A robot backs onto its dock, and two sprung pins touch two brass contacts on its rear. Design the insulator that holds the contacts: 8 A at up to 29.2 V, indoors, 250 a year.

It seats on the rear face of a painted steel panel, 3 mm thick. From the point midway between the contacts, the panel has 16 mm holes at 15 mm to either side and 4.5 mm holes at 37 mm to either side, all on one level line. Each contact has a head 18 mm across and 8 mm thick, and a stem 8 mm across and 9.5 mm long. A cable lug is screwed against the stem's end on the panel's far side. Keep lugs at least 3 mm from the steel.

A door closes over it, with its inner face 11.8 mm or more from the panel and an opening of 60 x 42 mm in front of the contacts. Fingers must not reach the panel through that opening. The heads must stand proud of the insulator.

The block is 88 x 44 mm, so it covers the whole 60 x 42 mm opening from behind and no steel can be touched. It is 10 mm thick. The heads sit in 18.5 mm pockets on a 2.5 mm floor, so they stand out by 0.5 mm and still clear the door.

Two collars, 15.5 mm across and 6.5 mm long, pass through the panel's holes. They insulate the stems there and end 3.5 mm beyond the steel. The stems stand out of them by 0.5 mm, so that the screw clamps lug to brass, 4 mm off the steel. Collars of 7 mm, flush with the stems, wouldn't make sure of that: sintering holds floor and collar together only to about 0.3 mm, and where the plastic came out longer, it would be squeezed in the current's path, creep, and let the joint loosen and heat. With 6.5 mm the stems still stand out by 0.2 mm there, and by 0.8 mm where the plastic comes out shorter. A contact can slide outward by as much, until its lug meets the collar: the lug is then still 3.2 mm or more off the steel, and the head, at most 11.3 mm from the panel, still clears the door. A round contact in a round pocket would turn with its screw, so each pocket has two flats, above and below, 16.4 mm apart. The contact's designer is asked for two to match on each head, 16 mm apart; a fully round head doesn't go in. When the dock's pins push, the block passes the force to the panel round the holes.

Sintered PA12 insulates well and forms pockets and collars in one piece; at 250 a year a mould isn't worth its cost. Two 5.6 mm holes in the back are for M4 threaded inserts, which take screws through the panel. Common M4 inserts need that width, and 5 mm would be too tight; it still leaves 4.2 mm of plastic to the block's ends.

The part in CadQuery (millimetres):

```python
"""Charge block. Its collars pass through the panel, and keep the leads' lugs at least 3 mm off the steel."""

import cadquery as cq

CHARGE_BLOCK = (88, 44, 10)
CONTACT_Y = 15
CONTACT_D = 18
CONTACT_FLATS = 16  # across the head's two flats, which keep it from turning with its screw
CHARGE_SCREW_Y = 37
COLLAR_D = 15.5
COLLAR_L = 6.5

CONTACT_FLOOR = 2.5
CONTACT_STEM = 8
CONTACTS = [(-CONTACT_Y, 0), (CONTACT_Y, 0)]

block = (
    cq.Workplane("XY")
    .box(*CHARGE_BLOCK, centered=(True, True, False))
    .edges("|Z")
    .fillet(8)
    .faces(">Z")
    .chamfer(2)
)
collars = cq.Workplane("XY").pushPoints(CONTACTS).circle(COLLAR_D / 2).extrude(-COLLAR_L)

pocket_depth = CHARGE_BLOCK[2] - CONTACT_FLOOR
floor = cq.Workplane("XY", origin=(0, 0, CONTACT_FLOOR))
pockets = (
    floor.pushPoints(CONTACTS)
    .circle((CONTACT_D + 0.5) / 2)
    .extrude(pocket_depth)
    .intersect(
        cq.Workplane("XY", origin=(0, 0, CONTACT_FLOOR))
        .rect(CHARGE_BLOCK[0], CONTACT_FLATS + 0.4)  # leaves the pockets' flats
        .extrude(pocket_depth)
    )
)

result = (
    block.union(collars)
    .cut(pockets)
    .copyWorkplane(cq.Workplane("XY"))
    .pushPoints(CONTACTS)
    .circle((CONTACT_STEM + 0.5) / 2)
    .cutThruAll()
    .copyWorkplane(cq.Workplane("XY"))
    .pushPoints([(-CHARGE_SCREW_Y, 0), (CHARGE_SCREW_Y, 0)])
    .circle(5.6 / 2)
    .cutBlind(8)  # for M4 threaded inserts
)
```
